A 30 kg starter battery sits in a steel tray of 357.5 x 179.5 mm, and this support holds the tray's floor 63 mm above a generator set's deck. From the battery's centre, a cross member 20 mm high runs over the deck between x = -35 and 85 and has to stay clear, and two M6 tie rods pull the battery down at x = 80, y = ±99, ending 13 mm below the tray's floor. The set is moved by truck and takes jolts of 3 g; 300 a year are made.

Something already crosses the deck under the battery, so the stand is a bridge: a channel turned down, 260 long and 172 wide, with its legs at the two ends. It passes 40 mm above the cross member and at least 42 beside it.

It is folded from 3 mm S235. In a jolt of 3 g the battery presses with 883 N. Taken as a simple beam, the top sees 883 x 260 / 8 = 28,700 N mm on a modulus of 172 x 3² / 6 = 258 mm³, or 111 MPa, under half the yield. The tray welded on top stiffens it further.

The tie rods need an anchor outside the tray. Two ears, 30 wide, stand out 23 mm from the unfolded sides, so they come with the blank and need no bend or weld. Their 8.7 holes take M6 clinch nuts. The stand is welded to deck and tray, then powder coated.

CAD program (build123d, mm):

```python
"""Battery stand."""

import math
from build123d import *

SKID_H = 250
TANK_T = 3
PLATE = 4
BOTH = (-1, 1)
CLINCH = {4: (5.4, 7.9, 2), 5: (6.4, 8.7, 2), 6: (8.7, 11, 4), 8: (10.5, 12.7, 5.5)}  # hole, body, height
BATTERY_SIZE = (330, 172, 260)
TRAY_Z = 313
STAND_L = 260
TIE_RODS = [(80, s * 99) for s in BOTH]
WAY = {"X": (1, 0, 0), "Y": (0, 1, 0), "Z": (0, 0, 1)}


def outline(*corners):
    """A sketch through corners (u, v) or (u, v, radius)."""
    points, runs = [Vector(*c[:2]) for c in corners], []
    for k, (corner, point) in enumerate(zip(corners, points)):
        radius = corner[2] if len(corner) > 2 else 0
        if radius:
            back, on = (points[k - 1] - point).normalized(), (points[(k + 1) % len(points)] - point).normalized()
            half = math.acos(back.dot(on)) / 2
            reach, crown = radius / math.tan(half), radius / math.sin(half) - radius
            runs.append((point + back * reach, point + (back + on).normalized() * crown, point + on * reach))
        else:
            runs.append((point,))
    edges = []
    for run, following in zip(runs, runs[1:] + runs[:1]):
        if len(run) == 3:
            edges.append(Edge.make_three_point_arc(*run))
        if (following[0] - run[-1]).length > 1e-6:
            edges.append(Edge.make_line(run[-1], following[0]))
    return Face(Wire(edges))


def rect(u0, u1, v0, v1, radius=0):
    return outline((u0, v0, radius), (u1, v0, radius), (u1, v1, radius), (u0, v1, radius))


def oblong(size, at=(0, 0), radius=0, grow=0):
    u, v = size[0] / 2 + grow, size[1] / 2 + grow
    return rect(at[0] - u, at[0] + u, at[1] - v, at[1] + v, radius)


def disc(diameter, at=(0, 0)):
    return Face(Wire.make_circle(diameter / 2, Plane((*at, 0))))


def discs(diameter, points):
    return [disc(diameter, at) for at in points]


def folded(thickness, *line):
    """The section of a folded sheet: one face follows the line, and the metal lies to its left."""
    inside = thickness if thickness <= PLATE else 1.5 * thickness
    points = [Vector(*p) for p in line]
    lefts = [Vector(0, 0, 1).cross(b - a).normalized() for a, b in zip(points, points[1:])]
    face, back = [], []
    for point, before, after in zip(points, lefts[:1] + lefts, lefts + lefts[-1:]):
        turn = before.cross(after).Z
        radii = (0, 0) if abs(turn) < 1e-9 else (inside + thickness, inside) if turn > 0 else (inside, inside + thickness)
        other = point + (before + after) * (thickness / (1 + before.dot(after)))
        face.append((point.X, point.Y, radii[0]))
        back.append((other.X, other.Y, radii[1]))
    return outline(*face, *back[::-1])


def channel(thickness, width, depth, base=0):
    """A U on v = base, outside sizes; a negative depth turns its legs down."""
    u = math.copysign(width / 2, depth)
    return folded(thickness, (-u, base + depth), (-u, base), (u, base), (u, base + depth))


def pad(axis, start, end, *sketches, mode=Mode.ADD):
    """Extrudes along an axis; sketches are in (y, z), (x, z) or (x, y)."""
    low = min(start, end)
    plane = {"X": Plane.YZ.offset(low), "Y": Plane.XZ.offset(-low), "Z": Plane.XY.offset(low)}[axis]
    extrude([plane * s for s in sketches], amount=abs(end - start), dir=WAY[axis], mode=mode)


def cut(axis, start, end, *sketches):
    pad(axis, start, end, *sketches, mode=Mode.SUBTRACT)


half = BATTERY_SIZE[1] / 2
with BuildPart() as stand:
    pad("Y", -half, half, channel(TANK_T, STAND_L, SKID_H - TRAY_Z))
    pad("Z", -TANK_T, 0, oblong((30, 2 * TIE_RODS[1][1] + 20), (TIE_RODS[1][0], 0), 5))
    cut("Z", -TANK_T, 0, *discs(CLINCH[6][0], TIE_RODS))

result = stand.part
```
